- Job: close a DC motor's rear; carry its rear bearing, brushes and power plug.
- Datum: front seat, z = 0, z rearward, y up, angles from +x.
- Front: stator 112 mm square with a 134.97 spigot; M5 studs at radius 62, at 45, 127.5, 225, 315°; 3 mm dowel, 10 long, radius 55.5, 145.5°.
- Bearing 40 x 12, z = 70 to 82, sliding, with a 2 mm wave washer behind; 160 N radial.
- Brush holders at 135°, z = 41, and 45°, z = 55.5: body 22, 2 mm key, flange 24.7 seated at radius 62.5.
- Top: 41 mm square receptacle at x = 27.5, z = 24.5; M3 at 31.8 pitch, 32 hole.
- Rear: sensor housing at z = 72.8, bore 50, M5 at radius 44 on the axes, 0.8 gasket gap.
- Rotor inside: 78 across to z = 5, 76 to z = 12, narrowing to 57 at z = 22 and no wider behind; its 17 mm shaft runs on through the rear, to a tachogenerator that starts at z = 89.
- An M4 earth screw.
- Coolant outside, carbon dust inside.
- 3,000 a year.

Five sides carry neighbours, and the bearing must run true to the stator. A casting with machined faces suits that. The corners are thick, so it is gravity die-cast in A356, with 1 mm left on its machined faces.

The 135 mm register and the 40 mm bearing bore both open to the front, so one chucking can turn them. The bore ends at z = 84, which leaves the washer its 2 mm.

Walls are about 4 mm. The corners stay solid, since they hold the stud threads, 15 mm deep or three diameters, and the brush ports. Three are cored from the rear; the fourth has a 25 mm way for the power leads. The receptacle's two M3 holes at x = 11.6 are drilled 10 mm deep into a wall of about 6 mm, so they open into the room, and a dry thread would let coolant in. The receptacle's screws therefore go in with a sealing thread locker, renewed whenever they come out.

Each port is a 22 mm bore under a 25 mm pocket, with a notch for the key. At the rear a 49.97 mm hub pilots the sensor housing. A round seat of 104 mm stands 0.8 mm proud and sets the gasket's squeeze.

The model, in build123d:

```python
"""Brush housing, with z = 0 at its front seat.

Names that end in _AT, and the ports' stations, count from the motor's flange face, 231 ahead of that seat.
"""

from functools import cache
from math import cos, radians, sin
from build123d import *

BODY, BODY_CORNER = 112, 12
HALF = BODY / 2
SIDES, DIAGONALS = (0, 90, 180, 270), (45, 135, 225, 315)
STOCK = 1
LEAD_IN = 0.5
GASKET_GAP = 0.8
PITCH = {3: 0.5, 4: 0.7, 5: 0.8, 6: 1}
YOKE_AT = 60
REAR_BEARING, REAR_BEARING_AT = (17, 40, 12, 24.4), 301  # 6203-2Z/C3, floating
WAVE_WASHER = (33, 39, 2)  # bore, outside, fitted height
REAR_CLIP_AT = REAR_BEARING_AT + REAR_BEARING[2]
END_RING_T = 7.5
REGISTER_D = 135
YOKE_SHEET = 4
YOKE_SHEETS = 38
SHIM_T, SHIMS = 1, 4  # as many as bring the pressed stack within 0.5 of its length before turning
STUD_R = 62
STUD_ANGLES = (45, 127.5, 225, 315)
STUD_THREAD = 15
DOWEL_R, DOWEL_ANGLE, DOWEL_D, DOWEL_L, DOWEL_IN_RING = 55.5, 145.5, 3, 16, 6
STACK_AT, STACK_L = YOKE_AT + END_RING_T, YOKE_SHEET * YOKE_SHEETS + SHIM_T * SHIMS
HOUSING_AT = STACK_AT + STACK_L + END_RING_T
DOWEL_DEPTH = DOWEL_L - DOWEL_IN_RING + 1
HOUSING_L, HOUSING_WALL, HOUSING_LUG, SEAM_W, SEAM_DEPTH = 72, 4, 2.5, 4, 1.2
HOUSING_HUB_D, HOUSING_HUB_L, HOUSING_EXIT_D = 50, 15, 30
SEAT_D, HOUSING_BACK = 104, HOUSING_L + GASKET_GAP  # the sensor housing's seat, which sets its gasket's squeeze
HOUSING_SCREW_R = 44
HOUSING_BOSS_L = 12.5
EARTH_XY = (-15, 45)
EARTH_L = 15
EARTH_AT = HOUSING_AT + HOUSING_BACK - EARTH_L
CORNER_R, CORNER_CORE_D, CORNER_CORE_R = 56.5, 11, 64.5  # solid corners, cored from the rear
RIGHT_PORT, POCKET_D, POCKET_R = (135, 272), 25, 62.5  # angle and station
LEFT_PORT = (45, 286.5)  # behind the power receptacle
PORTS = (RIGHT_PORT, LEFT_PORT)
HOLDER_D = 22
HOLDER_KEY = (2, 2.5)
GLUE_GAP = 0.1
PORT_DEPTH = 15
KEY_NOTCH = (HOLDER_KEY[0] + 2 * GLUE_GAP, HOLDER_KEY[1] + 0.5)
POWER_SHELL = (34.9, 41, 31.8, 32)
POWER_X, POWER_AT, POWER_PAD, POWER_THREAD = 27.5, 255.5, 2, 8.5
POWER_DEPTH, LEAD_WAY = 8, (25, 21)  # the way for the leads runs on through the corner, 3.8 clear of the solder cups
SLIP = 0.03
UP = (Align.CENTER, Align.CENTER, Align.MIN)


def polar(r, angle):
    return r * cos(radians(angle)), r * sin(radians(angle))


STUDS = [polar(STUD_R, a) for a in STUD_ANGLES]
DOWEL = polar(DOWEL_R, DOWEL_ANGLE)
HOUSING_SCREWS = [polar(HOUSING_SCREW_R, a) for a in SIDES]
POWER_SEAT = Pos(POWER_X, HALF + POWER_PAD, POWER_AT - HOUSING_AT) * Rot(-90, 0, 0)  # on the brush housing


def spoke(angle, z, r):
    """A place r from the axis, with z outward and x toward the front."""
    return Pos(0, 0, z) * Rot(0, 0, angle) * Rot(0, 90, 0) * Pos(0, 0, r)


def level(points, z):
    return [(x, y, z) for x, y in points]


def port_seat(port):
    """The floor of a cap's pocket, on the brush housing."""
    return spoke(port[0], port[1] - HOUSING_AT, POCKET_R)


def shell_screws(shell):
    return [(x * shell[2] / 2, y * shell[2] / 2) for x in (-1, 1) for y in (-1, 1)]


def half_section(points):
    """The (r, z) outline of a round piece."""
    with BuildSketch(Plane.XZ) as sketch:
        Polygon(*points, align=None)
    return sketch.sketch


def to_axis(profile):
    """A turned profile, closed along the axis."""
    return half_section([(0, profile[0][1]), *profile, (0, profile[-1][1])])


def body_outline(z, inset=0.0, raised=0):
    with BuildSketch(Plane.XY.offset(z)) as sketch:
        with Locations((0, raised / 2)):
            RectangleRounded(BODY - 2 * inset, BODY + raised - 2 * inset, BODY_CORNER - inset)
    return sketch.sketch


def wall_bosses(z, points, d, angles, reach=16):
    """Round bosses, each drawn out toward the wall that carries it."""
    with BuildSketch(Plane.XY.offset(z)) as sketch:
        with Locations(*[Pos(x, y) * Rot(0, 0, a) * Pos(reach / 2, 0) for (x, y), a in zip(points, angles)]):
            SlotCenterToCenter(reach, d)
    return sketch.sketch


def drill_depth(size, thread):
    return thread + 3 * PITCH[size]


def tap_holes(places, size, thread):
    """Tapped holes of a set depth that run down from the places; two of the receptacle's break into the room."""
    r, depth = (size - PITCH[size]) / 2, drill_depth(size, thread)
    with BuildPart() as hole:
        revolve(half_section([(0, 0), (size / 2, 0), (size / 2, -thread), (r, -thread), (r, -depth), (0, -depth - 0.6 * r)]))
    with Locations(*places):
        add(hole.part, mode=Mode.SUBTRACT)


def from_front(points, z):
    return [Pos(x, y, z) * Rot(180, 0, 0) for x, y in points]


def register_profile(face, lug):
    """The recess that takes a yoke end ring, from its mouth inward; lug is signed along z."""
    r, lead = REGISTER_D / 2, LEAD_IN if lug > 0 else -LEAD_IN
    return [(r + LEAD_IN, face + lug), (r, face + lug - lead), (r, face)]


BEARING_FLOOR = REAR_CLIP_AT + WAVE_WASHER[2] - HOUSING_AT
HOUSING_FLOOR, HUB_END = HOUSING_L - HOUSING_WALL, HOUSING_L + HOUSING_HUB_L
HOUSING_BORE = [(REAR_BEARING[1] / 2 + LEAD_IN, HOUSING_FLOOR), (REAR_BEARING[1] / 2, HOUSING_FLOOR + 1),
                (REAR_BEARING[1] / 2, BEARING_FLOOR), (HOUSING_EXIT_D / 2, BEARING_FLOOR), (HOUSING_EXIT_D / 2, HUB_END + 1)]
HOUSING_PILOT = [(HOUSING_HUB_D / 2 - 1, HUB_END), ((HOUSING_HUB_D - SLIP) / 2, HUB_END - 1),
                 ((HOUSING_HUB_D - SLIP) / 2, HOUSING_BACK), (SEAT_D / 2, HOUSING_BACK), (SEAT_D / 2, HOUSING_L), (76, HOUSING_L)]


def housing_room():
    """The commutator's room, less the bosses that stand in it."""
    with BuildPart() as room:
        with BuildSketch(Plane.XY.offset(-STOCK)) as mouth:
            Rectangle(BODY - 2 * HOUSING_WALL + 1, BODY - 2 * HOUSING_WALL + 1)
            Rectangle(2 * CORNER_R, 2 * CORNER_R, rotation=45, mode=Mode.INTERSECT)
            fillet(mouth.vertices(), 5)
        extrude(amount=HOUSING_FLOOR + STOCK, taper=1.5)
        fillet(room.edges().group_by(Axis.Z)[-1], 3)
        for points, d, angles, front in (([DOWEL], 11, [155], -1), (HOUSING_SCREWS, 11, SIDES, HOUSING_BACK - HOUSING_BOSS_L),
                                         ([EARTH_XY], 10, [90], EARTH_AT - HOUSING_AT)):
            extrude(wall_bosses(HOUSING_FLOOR, points, d, angles), front - HOUSING_FLOOR, taper=1.5, mode=Mode.SUBTRACT)
    return room.part


@cache
def housing_casting():
    with BuildPart() as casting:
        extrude(body_outline(-HOUSING_LUG), HOUSING_LUG + HOUSING_BACK + STOCK)
        revolve(to_axis([(HOUSING_HUB_D / 2 + STOCK + 0.2, HOUSING_L), (HOUSING_HUB_D / 2 + STOCK - 0.2, HUB_END)]))
        with BuildSketch(Plane(POWER_SEAT).offset(STOCK - 6)):
            RectangleRounded(POWER_SHELL[1] + 1, POWER_SHELL[1] + 1, 4.5)
        extrude(amount=6, taper=5)
        add(housing_room(), mode=Mode.SUBTRACT)
        revolve(to_axis([(REGISTER_D / 2 - STOCK, -HOUSING_LUG), (REGISTER_D / 2 - STOCK - 0.2, -STOCK)]), mode=Mode.SUBTRACT)
        seat, exit_r = REAR_BEARING[1] / 2 - STOCK, HOUSING_EXIT_D / 2 - STOCK
        revolve(to_axis([(seat + 0.25, HOUSING_FLOOR), (seat - 0.3, BEARING_FLOOR - STOCK),
                         (exit_r + 0.1, BEARING_FLOOR - STOCK), (exit_r - 0.2, HUB_END)]), mode=Mode.SUBTRACT)
        # A rebate for sealant on each side, between the lugs
        between_lugs = 2 * ((REGISTER_D / 2) ** 2 - HALF ** 2) ** 0.5
        with Locations((-HALF, 0, 0), (HALF, 0, 0)):
            Box(2 * SEAM_DEPTH, between_lugs, 2 * SEAM_W, mode=Mode.SUBTRACT)
        for angle in DIAGONALS[1:]:
            with BuildSketch(Plane.XY.offset(HOUSING_BACK + STOCK)):
                with Locations(polar(CORNER_CORE_R, angle)):
                    Circle(CORNER_CORE_D / 2)
            floor = RIGHT_PORT[1] - HOUSING_AT + POCKET_D / 2 + HOUSING_WALL if angle == RIGHT_PORT[0] else STUD_THREAD + 2 * HOUSING_WALL
            extrude(amount=floor - HOUSING_BACK, taper=1.5, mode=Mode.SUBTRACT)
    return casting.part


with BuildPart() as housing:
    add(housing_casting())
    revolve(to_axis(register_profile(0, -HOUSING_LUG)), mode=Mode.SUBTRACT)
    revolve(to_axis(HOUSING_BORE), mode=Mode.SUBTRACT)
    revolve(half_section([*HOUSING_PILOT, (HOUSING_PILOT[-1][0], HUB_END)]), mode=Mode.SUBTRACT)
    with Locations(*map(port_seat, PORTS)):
        Cylinder(POCKET_D / 2, 15, align=UP, mode=Mode.SUBTRACT)
        Hole(HOLDER_D / 2, PORT_DEPTH)
        with Locations((-HOLDER_D / 2, 0)):
            Hole(KEY_NOTCH[0] / 2, KEY_NOTCH[1])
    with Locations(POWER_SEAT):
        Box(POWER_SHELL[1] + 2, POWER_SHELL[1] + 2, 2 * STOCK, align=UP, mode=Mode.SUBTRACT)
        CounterBoreHole(LEAD_WAY[0] / 2, POWER_SHELL[3] / 2, POWER_DEPTH, LEAD_WAY[1])
    tap_holes([POWER_SEAT * Pos(x, y) for x, y in shell_screws(POWER_SHELL)], 3, POWER_THREAD)  # thread locker seals the screws
    tap_holes(from_front(STUDS, 0), 5, STUD_THREAD)
    with Locations((*EARTH_XY, HOUSING_BACK)):
        Hole(4 / 2, EARTH_L)
    with Locations(*level(HOUSING_SCREWS, HOUSING_BACK)):
        Hole(5 / 2, HOUSING_BOSS_L)
    with Locations(*from_front([DOWEL], 0)):
        CounterBoreHole(DOWEL_D / 2 - 0.1, DOWEL_D / 2 + 0.01, DOWEL_DEPTH, DOWEL_DEPTH + 1)

result = housing.part
```
